Please design the hinge pin for a support arm that weighs about 2.5 kg and has its centre of mass some 240 mm from the axis. The arm swings 125° by hand, many times a day, and the pin turns with it. Under a ring, of up to 300 kg, the arm settles on two glides that hang 0.2 mm above the bench.

Datum: the axis, at the upper face of the arm's lower lug.
- Lower lug: from 0 to -5, eye 9.7. A 15 mm washer and an M5 button screw close it from below.
- Two plastic bushes, bore 12, pressed into the fixed base with 0.09 of interference, from 0.6 to 19.6 and from 63 to 82. A wave washer, bore 12.2, lies under the lower one.
- Upper eye: a 4 mm plate whose face is at +86, with a 12 mm hole countersunk 90° to 15. Hot rings slide over this face, so nothing may stand above it.

The pin goes in from above and must come out again for service. Dry, dusty workshop; 800 a year.

The glides take the rings' weight to the bench, so the pin's load is small: 25 N at 240 mm is 6 N·m, which the bushes, some 62 mm apart, take as about 100 N each. Fit and access decide the pin. I turn it from 303 stainless, which cuts cleanly and won't rust in a dry-running bush.

The shank is 11.85 mm, and the pin measures 85.8 mm from its shoulder to the head's face. The bushes' 12 mm bore closes by about 0.1 mm as they are pressed in, so the pin turns with some 0.05 mm of play. The head is a 90° cone from the shank's diameter to 14.6 mm, so it fits the countersink with its face 0.2 mm below the plate's. A head of the full 15 mm would sink flush, but with nothing to spare: a pin 0.1 mm too long would stand 0.1 mm above the plate, where a ring can catch it. I hold the 85.8 mm to ± 0.1 mm, so the longest pin still leaves 0.1 mm for the arm's own tolerance. A 4 mm hexagon socket, 3 mm deep, holds the pin while the screw is tightened.

At the bottom a 9.5 mm spigot centres the lug, and the step above it is the shoulder that the lug is drawn against. The spigot is 4.5 mm long in a 5 mm lug, so the washer clamps the lug and not the pin's end. The M5 thread is 14 mm deep.

The part in build123d (millimetres):

```python
"""Pivot pin. It passes through both eyes: its head is sunk in the arm's plate, and a screw draws the lug up to its shoulder at z = 0."""

from build123d import *

UP = (0, 0, 1)
DOWN = (0, 0, -1)
FRONT = (1, 0, 0)
ON_PLANE = (Align.CENTER, Align.CENTER, Align.MIN)
UNDER_PLANE = (Align.CENTER, Align.CENTER, Align.MAX)
PITCH = {3: 0.5, 4: 0.7, 5: 0.8, 6: 1, 8: 1.25, 12: 1.75}
DECK_TOP = 105
ARM_BOTTOM = 19
PIVOT_D = 12
LUG_T = 5
PIN_D = PIVOT_D - 0.15
HEAD_SUNK = 0.2  # below the plate's face, so that no ring catches a long pin
PIN_LENGTH = DECK_TOP - ARM_BOTTOM - HEAD_SUNK
PIN_THREAD = (5, 14)
PIN_HEAD, PIN_SOCKET = 15 - 2 * HEAD_SUNK, (4, 3)
PIN_SPIGOT = (9.5, LUG_T - 0.5)


def at(point, way=UP):
    """The place of a part whose z axis points that way."""
    return Location(Plane(point, x_dir=(0, -1, 0) if way[0] else FRONT, z_dir=way))


def tapped_hole(d, depth):
    """What drill and tap take out under z = 0."""
    with BuildPart() as hole:
        Cylinder(d / 2, depth, align=UNDER_PLANE)
        Cylinder((d - PITCH[d]) / 2, depth + 3 * PITCH[d], align=UNDER_PLANE)
    return hole.part


(spigot_d, spigot_length), (flats, depth) = PIN_SPIGOT, PIN_SOCKET
with BuildPart() as pivot:
    Cylinder(PIN_D / 2, PIN_LENGTH, align=ON_PLANE)
    Cylinder(spigot_d / 2, spigot_length, align=UNDER_PLANE)
    chamfer(pivot.edges().sort_by(Axis.Z)[0], 0.5)
    with Locations((0, 0, PIN_LENGTH)):
        Cone(PIN_D / 2, PIN_HEAD / 2, (PIN_HEAD - PIN_D) / 2, align=UNDER_PLANE)
        Hole(flats / 2, depth + 2)
    with BuildSketch(Plane.XY.offset(PIN_LENGTH)):
        RegularPolygon(flats / 2, 6, major_radius=False)
    extrude(amount=-depth, mode=Mode.SUBTRACT)
    with Locations(at((0, 0, -spigot_length), DOWN)):
        add(tapped_hole(*PIN_THREAD), mode=Mode.SUBTRACT)

result = pivot.part
```
